Design the back and sides of the robot's electrical cabinet, at the rear of a 636 mm wide deck. A floor and a roof, 3 mm each, close it to 550 high. The door is 626 wide, and 162 mm of depth is left in front of it.

Datum: the back wall's middle, seen from the door. Fixed on that wall: a rail on M5 at x = −200, 0, 200, y = 110; an 8.2 kg transformer on M6 at (−100 ± 63, −90 ± 35); a board on six press-in standoffs (4.2 holes) at x = 5, 90, 175, y = −130 and −30; M6 cable clips at (−239, 186) and (−110, 204); an M6 earth at (−262, −105); and five M20 glands at y = −235, x = −110, −10, 30, 70, 110. The door's hinges take M5 on the left side, 141 from the back, at y = 190, 170, −210, −230.

IP54, with spray outside. 25 a year.

Every seam is a place to leak, so back and sides are one sheet: 3 mm S235, laser-cut and folded to a U, 626 wide, 544 high and 161 deep. Only floor, roof and a door frame are welded to it.

Nobody can hold a nut behind the wall once the cabinet stands against the hood. So the rail, transformer, earth and hinges screw into self-clinching nuts, in 6.4 mm holes for M5 and 8.7 for M6. The clips get pressed-in studs in 6 mm holes, and the board its standoffs in 4.2. These also fill their holes against water.

The five glands have 20.5 mm holes low in the back wall, where the cables leave under the hood and not into the spray.

All holes are cut flat with the outline, so their places cost nothing extra. The piece is powder-coated, with the earth's seat masked so that it makes contact.

CAD program (build123d, mm):

```python
"""Cabinet. Its back wall lies on z = 0, and its sides stand up from there."""

from build123d import *

BOTH = (1, -1)


def corners(x, y):
    return [(i * x, j * y) for i in BOTH for j in BOTH]


CLINCH = {5: (6.4, 8.7, 2), 6: (8.7, 11, 4)}  # self-clinching nuts: shank, body, its height
DECK_L = 1500
SHEET_T = 3
SHEET_R = 3
HOOD_H = 550
CABINET_W = 626
CABINET_Y = 1336
CABINET_DEPTH = DECK_L - CABINET_Y - SHEET_T
HINGE_T = 4
HINGE_Z = (200, -200)
HINGE_ON_WALL = 27
HINGE_SCREWS = (10, 30)
LOOM_OFFSET = 24
LOOM_X = -263
LOOM_CLIP_Z = 186
LOOM_TOP_Z = 228
LOOM_RUN_Z = 66
LOOM_RISER_X = -125
DOOR_CLIPS = [(LOOM_X + LOOM_OFFSET, LOOM_CLIP_Z, 180), (LOOM_RISER_X + LOOM_OFFSET, 170, 180), (120, LOOM_RUN_Z + LOOM_OFFSET, 270)]  # each stud, and the way from it to the loom
WALL_CLIPS = [DOOR_CLIPS[0], (-110, LOOM_TOP_Z - LOOM_OFFSET, 90)]
DIN_Z = 110
DIN_SCREWS = (-200, 0, 200)
BOARD_AT = (90, -80)
BOARD_HOLES = [(x, s * 50) for x in (-85, 0, 85) for s in BOTH]
GLAND_D, GLANDS = 20, [(x, -235) for x in (-110, 30, 70, 110, -10)]
EARTH_AT = (-262, -105)
TRANSFORMER_AT, TRANSFORMER_SCREWS = (-100, -90), corners(63, 35)
X, Y, Z = Vector(1, 0, 0), Vector(0, 1, 0), Vector(0, 0, 1)
WORLD = Location()


def at(x, y, z, up=Z, along=None):
    """A place whose own z points along up, and its own x along along."""
    return Location(Plane((x, y, z), x_dir=along or (Y if abs(up.X) > 0.99 else X), z_dir=up))


def half_section(*points):
    """The outline (radius, z) of a turned piece, ready to revolve about z."""
    with BuildSketch(Plane.XZ) as section:
        Polygon(*points, align=None)
    return section.sketch


def folded(plane, t, radius, *middle):
    """The section of sheet t thick, folded to this inside radius at the corners of its middle line."""
    with BuildSketch(plane) as section:
        with BuildLine():
            FilletPolyline(*middle, radius=radius + t / 2)
        trace(line_width=t)
    return section.sketch


def drill(d, depth, *places, point=False):
    """Sinks a hole down the z of each place; point: it ends in the drill's cone."""
    with BuildPart(mode=Mode.PRIVATE) as hole:
        revolve(half_section((0, 0), (0, -depth - 0.3 * d * point), (d / 2, -depth), (d / 2, 0)), Axis.Z)
    with Locations(*places):
        add(hole.part, mode=Mode.SUBTRACT)


def standoff_holes():
    return [(BOARD_AT[0] + x, BOARD_AT[1] + y) for x, y in BOARD_HOLES]


def hinge_holes(x, way):
    """A hinge's half is screwed on above (way = 1) or under its joint."""
    return [(x, z + way * step) for z in HINGE_Z for step in HINGE_SCREWS]


def hinge_wall_holes():
    """On the outside of the cabinet's side."""
    return [at(-CABINET_W / 2, z, CABINET_DEPTH + SHEET_T + HINGE_T - HINGE_ON_WALL, -X) for _, z in hinge_holes(0, -1)]


def clip_studs(clips):
    return [(x, z) for x, z, _ in clips]


def panel_screws(centre, screws):
    return [(centre[0] + x, centre[1] + y) for x, y in screws]


def pattern(place, points, z=0, up=Z):
    return [place * at(x, y, z, up) for x, y in points]


side, mid = (CABINET_W - SHEET_T) / 2, SHEET_T / 2
with BuildPart() as cabinet:
    extrude(folded(Plane.XZ, SHEET_T, SHEET_R, (-side, CABINET_DEPTH), (-side, mid), (side, mid), (side, CABINET_DEPTH)), HOOD_H / 2 - SHEET_T, both=True)
    for d, places in ((GLAND_D + 0.5, GLANDS), (CLINCH[6][0], [EARTH_AT, *panel_screws(TRANSFORMER_AT, TRANSFORMER_SCREWS)]), (CLINCH[5][0], [(x, DIN_Z) for x in DIN_SCREWS]), (4.2, standoff_holes()), (6, clip_studs(WALL_CLIPS))):
        drill(d, SHEET_T, *pattern(WORLD, places, SHEET_T))
    drill(CLINCH[5][0], SHEET_T, *hinge_wall_holes())

result = cabinet.part
```
